Design the outer cover for the right-hand housing of a desktop mill, which hides the electronics and is where people grip the machine to lift it. Measure x from the machine's centre plane, y from its front and z from the bench. Four pillars end at x = 237.6 with M4 threads, at y/z 59/72, 59/122, 318/42 and 284/108. Moulded end caps finish at y = 53 and begin again at y = 328.6; their sides stand at x = 213 and their tops at z = 199. The side wall inside is 2 mm thick, with its outer face at x = 152.6, its lower edge at z = 12 and its top edge at z = 198.2. A 13 mm cable plug goes straight down through the top at x = 180.7, y = 158. A hand under the cover lifts with about 80 N. Yearly need: 2,000.

The pillars end about 25 mm further out than the caps, so the cover must step outward between them and close the step at both ends. I fold it from one piece of 0.8 mm DC01 steel, laser cut and powder coated. A moulding 275 mm long would need a large tool for a shape that bends give.

The section runs from under the wall, up a slope to the bulge at x = 238.4, then back in to x = 213 and over the top at z = 199, level with the caps. A 0.3 mm seam separates it from each cap.

The lower edge reaches under the side wall. When someone lifts there, the sheet closes a small gap and bears on the wall's edge, which takes part of the load. The four screws carry the rest: half or more of the 80 N with the fingers midway along the slope, and nearly all of it, 20 N a screw, with the fingers at the outer bend. A tightened M4 screw holds over 100 N by friction alone, so they bear it.

A flap at each end of the bulge folds inward and covers the step. Reliefs at the ends of its bend keep the corners from tearing. The plug hole is 18 mm, which leaves 2.5 mm round the plug.

The model, in build123d:

```python
"""Right cover."""

import math
from build123d import *

WIDTH = 476.8
DEPTH = 381.6
FRAME_T = 2
COVER_T = 0.8
CLEAR = {2: 2.4, 2.2: 2.6, 2.9: 3.4, 3: 3.4, 4: 4.5, 5: 5.5}  # clearance holes by screw
PILLAR_L = 85
WALL_OUT = WIDTH / 2 - COVER_T - PILLAR_L
WALL_X = WALL_OUT - FRAME_T
HOUSING_X, HOUSING_TOP = 213, 199
CAP_L = 53
SEAM = 0.3
CAP_KNEE_Z = 163
BULGE_ROOT_Z, BULGE_LOW_Z = 180, 33
PILLARS = [(59, 72), (59, 122), (318, 42), (284, 108)]  # y, z
FOOT_H = 12
BOARD_T = 1.6
BOARD_STANDOFF = 20
HEAD_SOCKET_Y, HEAD_SOCKET_RISE, PLUG_HOLE = 158, 6.5, 18
BOARD_FACE = WALL_OUT + BOARD_STANDOFF + BOARD_T
HEAD_SOCKET_X = BOARD_FACE + HEAD_SOCKET_RISE
X, Y, Z = Vector(1, 0, 0), Vector(0, 1, 0), Vector(0, 0, 1)
ON_BASE = (Align.CENTER, Align.CENTER, Align.MIN)


def frame(origin, z_dir, x_dir=None):
    """A place given by its origin and its axes."""
    return Plane(origin, x_dir or (Y if abs(Vector(z_dir).X) > 0.9 else X), z_dir).location


def outline(points, radius=0):
    with BuildSketch() as sketch:
        Polygon(*points, align=None)
        if radius:
            fillet(sketch.vertices(), radius)
    return sketch.sketch


def rectangle(u0, u1, v0, v1, radius=0):
    return outline([(u0, v0), (u1, v0), (u1, v1), (u0, v1)], radius)


def folded(points, t, radius=None):
    """The section of a bent sheet. One of its faces runs through the points; the metal lies to the left of it, or to the right if t is negative."""
    radius, face = radius or abs(t), [Vector(*p) for p in points]
    ways = [(b - a).normalized() for a, b in zip(face, face[1:])]
    normals = [Z.cross(w) for w in ways]
    other = [p + (m + n) * (t / (1 + m.dot(n))) for p, m, n in zip(face, normals[:1] + normals, normals + normals[-1:])]
    with BuildSketch() as sketch:
        Polygon(*[(p.X, p.Y) for p in face + other[::-1]], align=None)
        for k in range(1, len(face) - 1):
            outer, inner = (face[k], other[k]) if ways[k - 1].cross(ways[k]).Z * t > 0 else (other[k], face[k])
            fillet(sketch.vertices().sort_by_distance(outer)[0], radius + abs(t))
            fillet(sketch.vertices().sort_by_distance(inner)[0], radius)
    return sketch.sketch


def prism(plane, sketch, length, mode, taper):
    """Extrudes along the plane's normal, or against it if the length is negative; a positive taper narrows it."""
    face, direction = plane * sketch.face(), plane.z_dir * math.copysign(1, length)
    if not taper:
        return extrude(face, amount=abs(length), dir=direction, mode=mode)
    with BuildPart(mode=Mode.PRIVATE) as drafted:
        extrude(face, amount=abs(length), dir=direction)
        draft([f for f in drafted.faces() if abs(f.normal_at().dot(direction)) < 0.5], Plane(plane.origin, z_dir=direction), taper)
    return add(drafted.part, mode=mode)


def along_y(sketch, y0, y1, mode=Mode.ADD, taper=0):
    """Extrudes a sketch in x and z."""
    prism(Plane.XZ.offset(-y0), sketch, y0 - y1, mode, taper)


def along_z(sketch, z0, z1, mode=Mode.ADD, taper=0):
    """Extrudes a sketch in x and y."""
    prism(Plane.XY.offset(z0), sketch, z1 - z0, mode, taper)


def holes(points, direction, d, deep):
    with Locations(*[frame(p, direction) for p in points]):
        Cylinder(d / 2, deep, align=ON_BASE, mode=Mode.SUBTRACT)


def side_cover():
    """The right-hand cover, with a flap at each end of its bulge. Its lower edge lies under the wall, which shares the load with the screws when the machine is lifted."""
    t, out, y0, y1 = COVER_T, WIDTH / 2, CAP_L + SEAM, DEPTH - CAP_L - SEAM
    low, high = BULGE_LOW_Z + 2.5, CAP_KNEE_Z - 2.5
    with BuildPart() as cover:
        along_y(folded([(WALL_X + 0.5, FOOT_H - 2 * t), (out, BULGE_LOW_Z), (out, CAP_KNEE_Z), (HOUSING_X, BULGE_ROOT_Z), (HOUSING_X, HOUSING_TOP), (WALL_X, HOUSING_TOP)], t), y0, y1)
        for end, inward in ((y0, 1), (y1, -1)):
            along_y(rectangle(out - 2, out + 1, low - 1, high + 1), end, end + inward * 3 * t, Mode.SUBTRACT)  # bend relief
            along_z(folded([(out - 3 * t, end), (out, end), (out, end + inward * 4 * t)], inward * t), low, high)
            along_y(outline([(out - 2 * t, low), (out - 2 * t, high), (HOUSING_X - 1, BULGE_ROOT_Z - 2.5), (HOUSING_X - 1, BULGE_LOW_Z - 4)]), end, end + inward * t)
        holes([(out, y, z) for y, z in PILLARS], -X, CLEAR[4], t)
    return cover.part


with BuildPart() as cover:
    add(side_cover())
    holes([(HEAD_SOCKET_X, HEAD_SOCKET_Y, HOUSING_TOP)], -Z, PLUG_HOLE, COVER_T)

result = cover.part
```
